Between a wheel rocker and the base plate above it stands a coil spring, 20 mm outside and 15.2 mm inside. It needs a guide that moves with the rocker and also limits how far the rocker drops. Measured from the top of the rocker's 4 mm floor, the base plate lies from 86 to 90 mm, with a 13 mm hole for the guide. The rocker moves 13.4 mm up or down here and tilts 3 degrees. At the lowest point a 3 mm rubber pad, 22 mm across, under a washer with a 6.4 mm hole, must land on the base plate and carry about 100 N. The floor of the warehouse lies 42 mm below the datum. The guide is fixed to the rocker before the spring goes on; 600 a year.

One turned rod can guide the spring, pass the plate and carry the stop. I make it of C45 bar, blackened, since it rubs and takes knocks.

The 14 mm body leaves 0.6 mm round it inside the spring. It ends at 62 mm and tapers to an 8 mm neck by 65 mm, so that at full rise it stays 7.6 mm below the base plate. The neck has 2.5 mm all round in the hole, for the tilt.

At 107 mm the neck steps down to M6. The washer bears on that shoulder, so the nut can't crush the pad, and the pad hangs 14 mm above the plate, which it meets with its edge at full drop. Below, an M10 stud 23 mm long goes through the rocker's floor. A 4.2 mm cross hole at 40 mm takes a tommy bar while its nut is tightened.

The model, in build123d:

```python
"""Spring rod. It stands on the arm floor, z = 0, by an M10 stud, and so rises with the tyre. Its neck passes the base plate and ends in M6; a tommy bar holds it by the cross hole."""

from build123d import *

HEAVY = 4
ARM_Z = 38
ARM_TOP = ARM_Z + HEAVY
ROD_END_Z = 19
ROD_STUD = 10
ROD_D, ROD_L, ROD_NECK, ROD_STOP_Z, ROD_TIP, ROD_HOLE = 14, 62, 8, 149, 10, 40


def outline(*corners):
    """A flat face through corners (x, y) or (x, y, radius)."""
    with BuildSketch() as face:
        Polygon(*[corner[:2] for corner in corners], align=None)
        for x, y, radius in (corner for corner in corners if len(corner) == 3):
            fillet(face.vertices().sort_by_distance((x, y, 0))[0], radius)
    return face.sketch


def holes(places, d, face=Plane.XY, reach=8):
    """Through holes in the wall that lies at this face."""
    with Locations(face), Locations(*places):
        Cylinder(d / 2, 2 * reach, mode=Mode.SUBTRACT)


def turned(*corners):
    """A body of revolution about z through corners (r, z) or (r, z, radius)."""
    revolve(Plane.XZ * outline(*corners), Axis.Z)


r, stud, neck, end, stop = ROD_D / 2, ROD_STUD / 2, ROD_NECK / 2, ROD_END_Z - ARM_TOP, ROD_STOP_Z - ARM_TOP
with BuildPart() as part:
    turned((0, end), (stud - 1, end), (stud, end + 1), (stud, 0), (r, 0), (r, ROD_L), (neck, ROD_L + r - neck), (neck, stop),
           (3, stop), (3, stop + ROD_TIP - 0.7), (2.3, stop + ROD_TIP), (0, stop + ROD_TIP))
    holes([(0, ROD_HOLE)], 4.2, Plane.YZ)

result = part.part
```
